A rover's top cover has an opening of 92 x 65 mm with 3 mm corners, which needs a dark, glossy filler flush with the 2 mm sheet; a metal plate lies directly beneath and supports it round the standoffs and socket strips, but the plate has large windows, and the filler's last 25 mm toward -x hang free. On the +x side a cable duct of 6 x 26 mm joins the opening and must stay open. From the opening's centre, four M2.5 standoffs for the computer clamp through it at x -16.5 and 41.5, y -28 and 21, each tightened to 0.1 N m on a 6 mm washer. Two socket strips, 50.8 x 5 mm, pass up through it, centred at x 12.5, y 21 and 27.2. It is used indoors and on dry ground, and 2,000 are needed a year.

Black acrylic has the gloss and colour right through, so a piece cut on the laser is finished without paint. The sheet is 2 mm, the same as the cover, which makes it flush on the supporting plate. The free end bears a push by hand: 20 N at the middle of its edge, 25 mm from the plate, bends a width of about 50 mm at 6 x 20 x 25 / (50 x 2²) = 15 MPa, and acrylic breaks at about 70 MPa.

I take 0.25 mm off each side of the opening, giving 91.5 x 64.5 mm. Both socket strips share one window of 51.6 x 12.3 mm, as they stand only 1.2 mm apart and, with play round each, a bridge between them would be about 0.1 mm wide. Beyond it a 2 mm strip is left at the edge; that is thin for acrylic, but it lies on the plate and carries nothing.

The standoff holes are 2.9 mm. A torque of 0.1 N m on M2.5 gives about 200 N, and the washer spreads this over 21.7 mm², so the acrylic sees 9 MPa.

The part in build123d (millimetres):

```python
"""Lid. Its underside is z = 0, and the centre of the cover's opening lies at x -12, y 3.5."""

from build123d import *

SHEET = 2
M25_CLEAR = 2.9
LID_X, LID_WIDE, LID_LENGTH, LID_Y = -12, 65, 92, 3.5
INLAY_GAP = 0.25
HOST_X = 0.5
HOST_HOLES = (58, 49)
PIN_PITCH = 2.54
HEADER_Y = 24.5
SPARE_HEADER_Y = 30.7


def square(a, b):
    return [(x, y) for x in (-a / 2, a / 2) for y in (-b / 2, b / 2)]


HOST_SCREWS = [(HOST_X + x, y) for x, y in square(*HOST_HOLES)]


def header_opening():
    with BuildSketch() as opening:
        with Locations((HOST_X, (HEADER_Y + SPARE_HEADER_Y) / 2)):
            RectangleRounded(20 * PIN_PITCH + 0.8, SPARE_HEADER_Y - HEADER_Y + 2 * PIN_PITCH + 1, 0.5)
    return opening.sketch


with BuildPart() as lid:
    with BuildSketch():
        with Locations((LID_X, LID_Y)):
            RectangleRounded(LID_LENGTH - 2 * INLAY_GAP, LID_WIDE - 2 * INLAY_GAP, 3 - INLAY_GAP)
        add(header_opening(), mode=Mode.SUBTRACT)
        with Locations(HOST_SCREWS):
            Circle(M25_CLEAR / 2, mode=Mode.SUBTRACT)
    extrude(amount=SHEET)

result = lid.part
```
